Fork between a robot's neck and its nodding head; 150 a year.

- Datum: top face of the neck shaft, on its axis; z up, y to the right. The tilt axis runs along y at z = 33.
- Neck: 38 mm across with a 20 mm bore for leads; four M4 threads on a 14.5 mm radius, at 45°.
- Left: a servo's output disc, 25 mm across, faces inward at y = -38. Four M3 threads on a 9 mm radius, at 45°. The screws go in from between the arms.
- Right: a shoulder screw with an M5 thread seats at y = 38.
- The head's side walls are at y = ±41 inside, and turn 15° down and 20° up.
- A sleeve hangs from the underside on three M3 screws, on a 25 mm radius.
- Loads: 100 N sideways at the tilt axis; 8 N m from the servo.

Two parallel arms on a base make a U, which one laser-cut blank of 3 mm S235 gives with two bends. Milling it from solid would waste most of the block.

The arms' outer faces are at y = ±38, so the servo's disc and the pivot screw both seat flat and the head's walls stay 3 mm clear. If one arm takes the whole side load, it bends with 100 × 30 = 3,000 N mm. At 36 mm width that is 56 MPa. The servo's 8 N m acts across the left arm's width and adds about 12 MPa there. It also twists the base, 36 mm wide and 3 mm thick, between that arm and the neck: 8,000 / (0.316 × 36 × 3²) = 78 MPa of shear. The arm's 56 MPa of bending runs on into the base, so together they make √(56² + 3 × 78²) = 146 MPa. S235 yields at 235 MPa, so the base holds.

The arms' top corners have a 16 mm radius. The right arm has four 6 mm holes in line with the servo's screws, so a driver reaches them straight through.

The base widens to a 61 mm disc to hold the sleeve's three tapped holes. A 20 mm hole continues the neck's bore. Black paint protects the steel.

CAD program (OpenSCAD, mm):

```openscad
// Yoke.

$fn = 96;

CLEAR = [[3, 3.4], [4, 4.5], [5, 5.5], [6, 6.6]];  // clearance holes, ISO 273 medium
FAR = 400;
TILT_Z = 1190;
SLEEVE = [[46, 1109], [47.5, 1122], [36, 1157]];  // radius, z
CHEEK_Y = 41;
CHEEK_T = 2;
HORN_H = 5;
HORN_SCREWS = [4, 9, 45];  // count, radius, start angle
NECK_BORE = 20;
NECK_SCREWS = [4, 14.5, 45];
SLEEVE_SCREWS = [3, 25, 0];
YOKE_T = 3;
YOKE_W = 36;

YOKE_Z = SLEEVE[2][1];
YOKE_HALF = CHEEK_Y + CHEEK_T - HORN_H;

t = YOKE_T;
axis = TILT_Z - YOKE_Z;
top = axis + YOKE_W / 2;
corner_r = YOKE_W / 2 - 2;
eps = 1;

function ring_of(screws) =
    [for (k = [0 : screws[0] - 1])
        let (a = screws[2] + 360 * k / screws[0])
        screws[1] * [cos(a), sin(a)]];

// Cylinders between two heights.
module holes(d, points = [[0, 0]], z = [-FAR, FAR]) {
    for (p = points)
        translate([p[0], p[1], z[0]])
            cylinder(d = d, h = z[1] - z[0]);
}

// (x, z), seen from the left; heights run towards -y.
module side_view() {
    rotate([90, 0, 0]) children();
}

// A trough with bottom corners of radius r about the bend centres.
module trough(r, height) {
    bend_y = YOKE_HALF - 2 * t;
    hull() {
        for (s = [-1, 1])
            translate([s * bend_y, 2 * t]) circle(r);
        translate([-bend_y - r, 2 * t])
            square([2 * (bend_y + r), height - 2 * t]);
    }
}

// The section of the bent sheet, (y, z).
module bent() {
    difference() {
        trough(2 * t, top + eps);
        trough(t, top + 2 * eps);
    }
}

// The outline of the cheeks, (x, z).
module cheek() {
    hull() {
        translate([-YOKE_W / 2, -eps])
            square([YOKE_W, top - corner_r + eps]);
        for (s = [-1, 1])
            translate([s * (YOKE_W / 2 - corner_r), top - corner_r])
                circle(corner_r);
    }
}

difference() {
    union() {
        intersection() {
            rotate([90, 0, 90])
                linear_extrude(YOKE_W + 2 * eps, center = true) bent();
            side_view()
                linear_extrude(2 * (YOKE_HALF + eps), center = true) cheek();
        }
        cylinder(d = 2 * SLEEVE_SCREWS[1] + 11, h = t);
    }
    holes(NECK_BORE);
    holes(lookup(4, CLEAR), ring_of(NECK_SCREWS));
    holes(3, ring_of(SLEEVE_SCREWS));
    side_view() translate([0, axis, 0]) {
        holes(lookup(3, CLEAR), ring_of(HORN_SCREWS), [0, FAR]);
        holes(6, ring_of(HORN_SCREWS), [-FAR, 0]);  // way for the driver
        holes(5, z = [-FAR, 0]);
    }
}
```
